- A folding neck has a hinge of two plastic halves. Each half holds one of these rings, face to face, and a sliding dog locks ring to ring against 10 N m.
- Behind the hinge the tubes stand 204° apart when open and 54° when folded. The neck must lock in both positions and nowhere between.
- The dog belongs to the upper half. Its four prongs lie at 87° and 117° from the upper tube, turning backward, and opposite these. They are 4.6 wide, between radii 13.7 and 15.6, and go 3 into the lower ring.
- Datum: the plane between the halves. Seat: 32.3 across, 5.5 deep, with four round keys, 3 across and 3.3 high, on a radius of 16.1 at 60°, 174° and opposite.
- Journal through both rings: 22. A fibre ring, 22.2 to 26.9 across and 1.5 thick, lies between them.
- 6,000 a year, both halves alike if possible.

Seen from the lower tube, the prongs stand at 204 - 87 = 117° and at 87° when open. Folded, they stand at 147° and 117°, counting half turns as equal. Notches at 87°, 117° and 147°, and opposite, therefore serve both positions, and the upper ring can use the same pattern. One casting does for both halves.

Each prong pushes with 10/(4 x 0.01465) = 170 N. The teeth between the notches are only about 2.2 wide at the root, and the prongs load them over a depth of 3: 170 x 1.2/(3 x 2.2²/6) = 84 MPa of bending. That is too near the 110 MPa or so at which the halves' glass-filled nylon breaks when moist; die-cast zinc yields at about 220. The ring passes the load to four keys at about 155 N each. It presses them at 155/(1.4 x 3.3) = 34 MPa, no less than the prongs' own 170/(1.9 x 3) = 30 MPa, but the keys are short and stout, and the nylon bears that. Zinc die casting gives notches and keyways without machining.

The ring is 32 across and 4.75 thick, from the seat's floor to the fibre. The notches start at the fibre's edge and run out through the rim. They are 5.1 wide at the back and narrow to about 4.85 at the face, which is draft and still clears the prongs. The bore also tapers, to 22.1 at the face, so the journal is guided there.

The part in CadQuery (millimetres):

```python
"""Lock ring. Keyed into its knuckle; its face rubs on the fibre ring, and its notches take the dog's prongs."""

import math
import cadquery as cq

LOWER_LEAN, UPPER_LEAN = 26, 2
FOLD_RANGE = 150
DRAFT = 1
OPEN_ANGLE = 180 - LOWER_LEAN + UPPER_LEAN  # between the tubes, in front
LOCK_R, LOCK_BORE, LOCK_T, LOCK_KEY_D, LOCK_KEY_L = 16, 11.05, 5.5, 3, 3.3
NOTCH_STEP = 180 - FOLD_RANGE
NOTCH_MID = (360 - OPEN_ANGLE + NOTCH_STEP) / 2  # from a knuckle's tube toward its back; all of these come again half a turn on
NOTCHES = (NOTCH_MID - NOTCH_STEP, NOTCH_MID, NOTCH_MID + NOTCH_STEP)
LOCK_KEYS = (NOTCHES[0] - 27, NOTCHES[2] + 27)
NOTCH = (13.3, 18, 5.1)
FIBRE_T = 1.5


def narrowing(height, angle):
    """How much a drafted wall leans in over a height."""
    return height * math.tan(math.radians(angle))


def round_barrel(angles):
    """Turns about the fold axis, to these angles from the tube and to those opposite."""
    return [90 - angle - half for angle in angles for half in (0, 180)]


face = -FIBRE_T / 2
height = LOCK_T + face
bore_r = LOCK_BORE + 0.15

ring = (
    cq.Workplane("XZ")
    .polyline([
        (bore_r, -LOCK_T),
        (LOCK_R - narrowing(height, DRAFT), -LOCK_T),
        (LOCK_R, face),
        (bore_r - narrowing(height, 1.8), face),
    ])
    .close()
    .revolve(360, (0, 0, 0), (0, 1, 0))
)

key_r, key_l = (LOCK_KEY_D + 0.3) / 2, LOCK_KEY_L + 0.2
key = cq.Workplane(
    obj=cq.Solid.makeCone(
        key_r, key_r - narrowing(key_l, 1.5), key_l, cq.Vector(LOCK_R + 0.1, 0, -LOCK_T), cq.Vector(0, 0, 1)
    )
)
for turn in round_barrel(LOCK_KEYS):
    ring = ring.cut(key.rotate((0, 0, 0), (0, 0, 1), turn))

inner, outer, width = NOTCH
notch = (
    cq.Workplane("XY", origin=((inner + outer) / 2, 0, -LOCK_T))
    .placeSketch(cq.Sketch().rect(outer - inner, width).vertices().fillet(0.6))
    .extrude(height, taper=1.5)
)
for turn in round_barrel(NOTCHES):
    ring = ring.cut(notch.rotate((0, 0, 0), (0, 0, 1), turn))

result = ring
```
